One place in the front of our card rack stays empty and needs a cover, 300 a year. The place is 20.32 mm wide, and the panels on both sides stop 0.2 mm short of its boundaries.

Behind it run two rails with flat front faces. Their lips leave 173.4 mm of height between them. M2.5 threads lie in two rows, 83.475 mm above and below mid-height, at 2.54, 7.62, 12.70 and 17.78 mm from the left boundary.

The cover carries no load but a hand leaning on it. It must keep fingers out, and its screws must stay with it when it is taken off. Exposed metal has to reach the rack's earth within 0.1 ohm, and the rails are earthed. The cabinet door shuts 20 mm ahead of the rails. Air is filtered, 5 to 40 °C.

A flat plate does this job: 19.92 x 173 mm, laser-cut from 2.66 mm 5052-H32 sheet and anodised. It leaves 0.4 mm to the panels beside it and 0.2 mm to each lip, far too little for a finger.

Two screws are enough for so narrow a plate, one at each end. The middle of the place, 10.16 mm, falls between two threads, so both screws sit at 7.62 mm from the left boundary.

The screws must not come loose, so I use bought collar screws, each captive in a knurled sleeve pressed into a 3.8 mm hole. The sleeve's shank is 2.4 mm long. In 2.66 mm sheet it ends 0.26 mm short of the back, and the plate lies flat on the rails. The knurl also cuts through the anodising and connects the plate to the earthed rails through the screws.

The model, in CadQuery:

```python
"""Narrow blank. x = 0 is the place's left boundary, y = 0 lies 88.5 mm below mid-height, z = 0 is the back."""

import cadquery as cq

HP = 5.08
HEIGHT = 177
MID = HEIGHT / 2
SHEET = 2.66
GAP = 0.4  # between neighbouring panels
SCREW_ROWS = 166.95
ROW_Z = (HEIGHT - SCREW_ROWS) / 2
NARROW_HP = 4
PANEL_H, PANEL_R = 173, 0.5
SCREW_X = 1.5 * HP
SLEEVE_HOLE = 3.8


def panel_screws(hp):
    """Lower and upper, at the left; a panel wider than NARROW_HP has two more at the right."""
    xs = (SCREW_X, hp * HP - SCREW_X) if hp > NARROW_HP else (SCREW_X,)
    return [(x, z) for x in xs for z in (ROW_Z, HEIGHT - ROW_Z)]


def panel_blank(width, screws, hole=SLEEVE_HOLE):
    return (
        cq.Workplane("XY")
        .center(width / 2, MID)
        .rect(width - GAP, PANEL_H)
        .extrude(SHEET)
        .edges("|Z")
        .fillet(PANEL_R)
        .cut(cq.Workplane("XY").pushPoints(screws).circle(hole / 2).extrude(SHEET))
    )


hp = NARROW_HP

result = panel_blank(hp * HP, panel_screws(hp))
```
